Design half of the open, box-shaped collar that stands on a robot's deck round its lift. Two identical halves make the collar.

Datum: x forward and y left from the lift's centre, z from the ground.
- Deck: top at z 197, with an opening that ends at x ±174. Along each side a lip is bent up from the deck, outer face at y ±262, top at z 224. The bend fills the corner at the lip's foot up to z 199. Each lip has an M4 thread at x 0, z 206.
- A sheet skirt hangs from the load plate and moves inside the collar. Its outer faces are at x ±171.5 and y ±257.5; its lower edge rises to z 214 at full lift. No gap to it may exceed 4 mm, and it must never come out of the collar.
- The lowered load plate's underside is at z 250. Fingers need 25 mm below it.

Loads are knocks from hands and tools. That makes 400 halves a year.

The collar's top is fixed from two sides. It must be above 214 to keep the raised skirt inside, and below 225 to leave room for fingers. At 224 it overlaps the skirt by 10 mm and leaves 26 mm under the plate.

Sheet of 2 mm DC01 is stiff enough for knocks. Each half is one end and one side, with a single bend at the corner. Two of them, one turned by 180°, are welded into a closed box and painted. One piece with four bends would be harder to fold shut.

The end stands at x 174 to 176, which leaves 2.5 mm to the skirt. The side stands at y 262.5 to 264.5, which leaves 0.5 mm to the deck's lip, and a clearance hole at z 206 takes its M4 screw. The box is thus 525 mm wide inside, and the deck 524 mm over its two lips. Without that 1 mm, paint and folding errors could keep the box from going on; the screws then draw the sides in.

The lower edge is at z 199, so that the side clears the lip's bend. Under the end, a tongue 480 mm wide goes down to the deck and closes the gap there.

The model, in CadQuery:

```python
"""Hood. One end and one side of the open box round the lift."""

import cadquery as cq

DECK_TOP, DECK_T = 197, 2
HOOD_X, HOOD_Y, HOOD_TOP, HOOD_SCREW_Z = 176, 264.5, 224, 206  # each side has 0.5 of play to the deck's lip; the lowered plate stays 26 over the hood; ISO 13854 asks 25 for a finger
HOOD_FOOT = 480
CLEAR = {3: 3.4, 4: 4.5, 5: 5.5, 6: 6.6, 8: 9}


t = DECK_T

# The section of a sheet bent with an inner radius of one thickness.
hood = (
    cq.Workplane("XY", origin=(0, 0, DECK_TOP + t))
    .moveTo(HOOD_X, -HOOD_Y)
    .lineTo(HOOD_X, HOOD_Y - 2 * t)
    .tangentArcPoint((HOOD_X - 2 * t, HOOD_Y), relative=False)
    .lineTo(t - HOOD_X, HOOD_Y)
    .lineTo(t - HOOD_X, HOOD_Y - t)
    .lineTo(HOOD_X - 2 * t, HOOD_Y - t)
    .tangentArcPoint((HOOD_X - t, HOOD_Y - 2 * t), relative=False)
    .lineTo(HOOD_X - t, -HOOD_Y)
    .close()
    .extrude(HOOD_TOP - DECK_TOP - t)
)

foot = cq.Workplane("XY", origin=(HOOD_X - t, -HOOD_FOOT / 2, DECK_TOP)).box(
    t, HOOD_FOOT, t, centered=False
)
hood = hood.union(foot)

hood = (
    hood.copyWorkplane(cq.Workplane("XZ"))
    .pushPoints([(0, HOOD_SCREW_Z)])
    .circle(CLEAR[4] / 2)
    .cutThruAll()
)

result = hood
```
